- Stops the fixed ring of a model helicopter's swashplate from turning with the rotor, while the ring slides and tilts freely.
- Datum: the main shaft's axis at floor level; x across, y aft, z up, mm.
- The ring carries a 3 mm pin at x 0 that points aft and ends at y 58 when level. At y 52 it travels from z 298 to 342.
- The guide stands between two side plates with inner faces at x ±30. Each takes two 2.9 mm tapping screws at (y,z) = (50,273) and (58,273).
- A control link sweeps the room ahead of y 45; a switch begins at y 66.
- Light side load from bearing drag, reversing with the controls; vibration and oil.
- One per machine, 150 a year.

A crossbar, an upright and a slot make an awkward block to mill but an easy one to sinter. PA12 also lets the steel pin slide dry and takes tapping screws directly.

The bar is 60 mm long, to fill the gap between the plates, and 15 x 8 in section. Each end has two 2.3 mm pilot holes, 9 deep. Two screws a side keep it from rolling.

The slot runs from z 295 to 344, so the pin's edges, at 296.5 and 343.5, stay inside it. It is 3.4 mm wide. The 0.2 mm left on each side lets the pin tilt, and costs only 0.2 / 52 rad, or 0.2°, of ring rotation.

The upright is 4 mm thick and begins at y 50, clear of the link. It widens from 10 mm at the top to 24 where it leaves the bar and the side load bends it most. A 3 mm rib behind its foot stiffens it fore and aft.

CAD program (CadQuery, mm):

```python
"""Swash guide."""

import cadquery as cq

PILOT = 2.3
FRAME_X = 30
GUIDE_SCREWS = [(50, 273), (58, 273)]
GUIDE_Y = 50
GUIDE_SLOT = (295, 344)
SIDES = (1, -1)

(y0, z), (y1, _), (low, high) = *GUIDE_SCREWS, GUIDE_SLOT

bar = (
    cq.Workplane("YZ")
    .center((y0 + y1) / 2, z)
    .rect(y1 - y0 + 7, 8)
    .extrude(FRAME_X, both=True)
    .edges("|X")
    .fillet(2)
)

half = [(14, z), (5.5, low - 6), (5, high + 4)]
blade = (
    cq.Workplane("XZ", origin=(0, GUIDE_Y, 0))
    .polyline(half + [(-x, h) for x, h in reversed(half)])
    .close()
    .extrude(-4)
)
blade = blade.edges("|Y").edges(">>Z[1]").fillet(20)
blade = blade.edges("|Y").edges(">Z").fillet(4)

rib = (
    cq.Workplane("YZ")
    .polyline([(GUIDE_Y + 3, z), (y1 + 3, z), (y1 + 3, z + 4), (GUIDE_Y + 3, low - 2)])
    .close()
    .extrude(1.5, both=True)
)

slot = (
    cq.Workplane("XZ", origin=(0, GUIDE_Y, (low + high) / 2))
    .rect(3.4, high - low)
    .extrude(-4)
    .edges("|Y")
    .fillet(1.6)
)

result = bar.union(blade).union(rib).cut(slot)
for side in SIDES:
    pilots = (
        cq.Workplane("YZ", origin=(side * FRAME_X, 0, 0))
        .pushPoints(GUIDE_SCREWS)
        .circle(PILOT / 2)
        .extrude(-side * 9)
    )
    result = result.cut(pilots)
```
